This plate closes the back of a robot joint's motor and holds the shaft's rear bearing. Datum: its inner face and the shaft axis; sizes in mm.

- Motor housing: 62 bore, 71.6 outside; its end face lies 1.5 behind the datum. M2.5 threads on a 67 circle at 60°, 180° and 300°, and a 2 mm dowel at 120°.
- Bearing 15 × 21 × 4, starting 0.8 behind the datum. It must hold the shaft against 64 N both ways.
- A clamping cap, 33.4 across and cut flat at y = 13.2, with three M2 screws on a 28.8 circle at 30°, 150° and 270°.
- Brake solenoid with an M6 × 0.5 nose at (0, −31.65).
- Sensor on two 4 mm spacers with M2 screws at (±6, 15.5), 4 behind the datum.
- Circuit board on M2.5 standoffs at (±15, ±12).
- Three motor leads, 1.7 apart, leaving at x = 33.5.

Two per robot, 300 a year.

Shaft alignment decides this piece. The spigot that centres it in the housing and the bearing's seat must run true to each other, so I turn the plate from 6061-T6 and mill and drill the rest.

The spigot is 61.98 mm, 1.5 mm long, and the plate is 4 mm thick. A lip of 0.8 mm with a 19 mm bore stops the bearing's outer ring. At 64 N its root sees about 64/(π × 21 × 0.8) = 1.2 MPa.

A boss round the seat ends 4.65 mm above the inner face, 0.15 mm short of a full-width bearing, so that the cap clamps the ring and not the boss. Normal-class rings may be up to 0.12 mm under width, and the narrowest still stands 0.03 mm proud. If the boss ended only 0.03 mm short of a full-width bearing, the cap would land on it and leave a narrow ring up to 0.09 mm of play. The boss is 33.4 mm across like the cap. It is cut flat at y = 13.2, which leaves 0.3 mm to the sensor's spacers.

The solenoid screws straight into the plate. The leads pass through a 7 mm slot that is open at the edge, so the plate can be fitted over wires that are already connected.

CAD program (CadQuery, mm):

```python
"""Large rear plate."""

import math
import cadquery as cq

LEAD_IN = 0.4
SLIP = 0.02
SMALL_PIN = (2, 6, 4)
BALL_D = 21
BALL_W = 4
BALL_SHOULDER = 19
PLATE_T, PLATE_SPIGOT, PLATE_LIP = 4, 1.5, 0.8  # rear plate
RETAINER_D = 33.4
RETAINER_FLAT = 13.2
RETAINER_PCD = 28.8
RETAINER_NIP = 0.15  # a normal-class bearing may be 0.12 under width
REAR_BALL_END = PLATE_LIP + BALL_W
PLATE_BOSS_H = REAR_BALL_END - RETAINER_NIP
LEAD_SLOT = 7
SOLENOID_NOSE = 6
ROD_OUT = 1.65
READER_SPOTS = [(-6, 15.5), (6, 15.5)]
DRIVE_SPOTS = [(x, y) for x in (-15, 15) for y in (-12, 12)]

STATOR_D = 60  # the circular spline has the same diameter
BODY_D = STATOR_D + 12
REAR_BORE = STATOR_D + 2
REAR_PCD = STATOR_D + 7
BRAKE_SPOT = (0, -(STATOR_D / 2 + ROD_OUT))
EDGE = 0.2


def circle_of(pcd, count, start=0):
    return [(pcd / 2 * math.cos(a), pcd / 2 * math.sin(a)) for a in (math.radians(start + 360 * k / count) for k in range(count))]


REAR_PIN = circle_of(REAR_PCD, 1, 120)
REAR_SPOTS = circle_of(REAR_PCD, 3, 60)
RETAINER_SPOTS = circle_of(RETAINER_PCD, 3, 30)

shoulder_r = BALL_SHOULDER / 2
spigot_r = (REAR_BORE - SLIP) / 2
plate_r = (BODY_D - 0.4) / 2
boss_r = RETAINER_D / 2
ball_r = BALL_D / 2

plate = (
    cq.Workplane("XZ")
    .polyline([
        (shoulder_r, EDGE), (shoulder_r + EDGE, 0),
        (spigot_r - LEAD_IN, 0), (spigot_r, LEAD_IN),
        (spigot_r, PLATE_SPIGOT), (plate_r, PLATE_SPIGOT),
        (plate_r, PLATE_T - EDGE), (plate_r - EDGE, PLATE_T),
        (boss_r, PLATE_T), (boss_r, PLATE_BOSS_H),
        (ball_r + LEAD_IN, PLATE_BOSS_H), (ball_r, PLATE_BOSS_H - LEAD_IN),
        (ball_r, PLATE_LIP), (shoulder_r, PLATE_LIP),
    ])
    .close()
    .revolve(360, (0, 0), (0, 1))
)

plate = (
    plate.copyWorkplane(cq.Workplane("XY", origin=(0, 0, PLATE_BOSS_H)))
    .pushPoints(REAR_SPOTS).hole(2.7)
    .pushPoints([BRAKE_SPOT]).hole(SOLENOID_NOSE)
    .pushPoints(READER_SPOTS + RETAINER_SPOTS).hole(2)
    .pushPoints(DRIVE_SPOTS).hole(2.5)
    .pushPoints(REAR_PIN).hole(SMALL_PIN[0] + SLIP)
)

lead_slot = (
    cq.Workplane("XY")
    .center(REAR_PCD / 2 + LEAD_SLOT / 2, 0)
    .slot2D(2 * LEAD_SLOT, LEAD_SLOT)
    .extrude(PLATE_T)
)

# room for the reader's spacers
flat = (
    cq.Workplane("XY", origin=(0, RETAINER_FLAT, PLATE_T))
    .box(RETAINER_D, RETAINER_D, PLATE_T, centered=(True, False, False))
)

result = plate.cut(lead_slot).cut(flat)
```
